Please design the piece that forms the front wall, floor and lowest strip of the back of a welded oil tank. Datum: the ground under the tank's middle, y to the back, z up.

- End plates close it; their inner faces are at x = ±267.
- Outer faces at y = ±170, underside at z = 35.
- A separate 3 mm back wall butts onto it at z = 65, since our brake can't fold a second full-height wall.
- The lid's gasket lies on it at z = 435, out to y = −200, with M6 screws and nuts at y = −185, x = 0 and ±142.5.
- In front: a 17.7 drain spigot at x = 0, z = 58, and M10 gauge bolts at x = 189, z = 263.5 and 390.5.

The front wall carries half of some 80 kg. The floor carries 44 kg of oil at up to 60 °C, and slings under it lift the whole 153 kg. 300 a year.

One sheet with three folds gives the flange, front wall, floor and back lip, so neither long edge of the floor needs a seam. The only lengthwise weld is the butt joint at z = 65, on a lip that rises just 30 above the underside and stays out of the brake's way.

I use 3 mm stainless 304, the thickness of the back wall it is welded to. It needs no paint that could flake into the oil. The blank is cut by laser with all its holes and folded to an inside radius of 4. Its length is 534, to fit between the end plates.

The top flange turns outward by 30. That carries the gasket to y = −200 and keeps the lid's nuts outside the oil. Holes are 6.6 for the lid screws, 11 for the gauge bolts and 18 for the drain spigot, which leaves it 0.3 of play for welding.

The part in CadQuery (millimetres):

```python
"""Trough."""

import cadquery as cq

CLEAR = {3: 3.4, 4: 4.5, 5: 5.5, 6: 6.6, 8: 9, 10: 11, 16: 18.5}
SHEET = 3
BEND_R = 4
TANK_L, TANK_W, TANK_H, FLOOR_Z = 540, 340, 435, 35
RIM = 30
TROUGH_L = TANK_L - 2 * SHEET
LID_W = TANK_W + 2 * RIM
SEAM_Z = 65  # the back wall is welded to the trough here, as the brake's ram would meet a second full wall
DRAIN_Z = 58
DRAIN_HOLE_D = 18
LID_SCREW_X, LID_SCREW_Y = (TANK_L + RIM) / 2, (TANK_W + RIM) / 2
LID_SCREWS_FRONT = [(k * LID_SCREW_X / 2, -LID_SCREW_Y) for k in (-1, 0, 1)]
LEVEL_X, LEVEL_Z, LEVEL_CENTRES = 189, 327, 127
LEVEL_BOLTS = [(LEVEL_X, LEVEL_Z + s * LEVEL_CENTRES / 2) for s in (-1, 1)]

outside, inside = TANK_W / 2, TANK_W / 2 - SHEET
floor, top = FLOOR_Z + SHEET, TANK_H - SHEET

trough = (
    cq.Workplane("YZ")
    .polyline(
        [
            (-LID_W / 2, TANK_H),
            (-inside, TANK_H),
            (-inside, floor),
            (inside, floor),
            (inside, SEAM_Z),
            (outside, SEAM_Z),
            (outside, FLOOR_Z),
            (-outside, FLOOR_Z),
            (-outside, top),
            (-LID_W / 2, top),
        ]
    )
    .close()
    .extrude(TROUGH_L / 2, both=True)
)

# each bend has a tight inner face and a wider outer face
bends = [
    (BEND_R, [(-outside, top), (-inside, floor), (inside, floor)]),
    (BEND_R + SHEET, [(-inside, TANK_H), (-outside, FLOOR_Z), (outside, FLOOR_Z)]),
]
for radius, corners in bends:
    for y, z in corners:
        trough = trough.edges(cq.selectors.NearestToPointSelector((0, y, z))).fillet(radius)

lid_screws = (
    cq.Workplane("XY", origin=(0, 0, TANK_H))
    .pushPoints(LID_SCREWS_FRONT)
    .circle(CLEAR[6] / 2)
    .extrude(-SHEET)
)
front = cq.Workplane("XZ", origin=(0, -TANK_W / 2, 0))
drain = front.center(0, DRAIN_Z).circle(DRAIN_HOLE_D / 2).extrude(-SHEET)
level_bolts = front.pushPoints(LEVEL_BOLTS).circle(CLEAR[10] / 2).extrude(-SHEET)

result = trough.cut(lid_screws).cut(drain).cut(level_bolts)
```
